Inside each of an aircraft's two fins a web has to keep a pair of carbon strips apart and tie the fin to its printed end pieces; 300 are needed a year. From the top of the fin's 302 mm skinned panel, 2 mm ribs cross at 73 and 153 mm, hollow spigots 19.2 mm high inside fill the first and last 10 mm, and between them the 10 x 1 mm strips lie on skins whose inner faces are 22.4 mm apart. The fin takes 45 N of side load centred about 180 mm above its foot, and all joints are glued.

The strips carry the bending, so the web only has to hold them apart and take shear. Even at a rib slot, where half its height is gone, 45 N over 10 x 3 mm is 1.5 MPa. Birch plywood of 3 mm is enough, and it stands upright by itself during gluing.

Between the spigots the web is 20.1 mm high and fills the space between the strips. At each end it steps down to 19 mm and runs on for 10 mm into the spigot, with 0.1 mm for glue above and below. The load thus reaches the end pieces directly and not only through the skins.

The two rib slots are 2.4 mm wide and open on one side to mid-height. The laser cuts the whole outline at once.

CAD program (CadQuery, mm):

```python
"""Fin spar. x runs down the fin, from 22 mm above the top of its skinned panel."""

import cadquery as cq

GLUE = 0.1  # bond line round a rib or frame
SLOT = 0.2  # play of a tenon in its slot
RIB_PLY = 2
LIGHT_PLY = 3
FIN_PANEL = (22, 324)  # top and bottom of the skinned panel
TAIL_THICK = 24
TAIL_SKIN = 0.8
TAIL_CAP = (10, 1)
FIN_RIBS = (95, 175)
PRINT_WALL, SPIGOT = 1.5, 10
FIN_HALF = (FIN_PANEL[1] - FIN_PANEL[0]) / 2

TAIL_INSIDE = TAIL_SKIN + GLUE
TAIL_WEB = TAIL_THICK / 2 - TAIL_INSIDE - TAIL_CAP[1] - GLUE / 2  # half its height, between the caps

tenon = TAIL_THICK / 2 - TAIL_INSIDE - PRINT_WALL - GLUE
spar = (
    cq.Workplane("XY")
    .box(2 * (FIN_HALF - SPIGOT - SLOT), 2 * TAIL_WEB, LIGHT_PLY)
    .union(cq.Workplane("XY").box(2 * FIN_HALF, 2 * tenon, LIGHT_PLY))  # its ends reach into the two spigots
    .translate((sum(FIN_PANEL) / 2, 0, 0))
)
slots = (
    cq.Workplane("XY")
    .pushPoints([(x, -GLUE) for x in FIN_RIBS])
    .box(RIB_PLY + 2 * SLOT, TAIL_THICK, 2 * LIGHT_PLY, centered=(True, False, True))
)

result = spar.cut(slots)
```
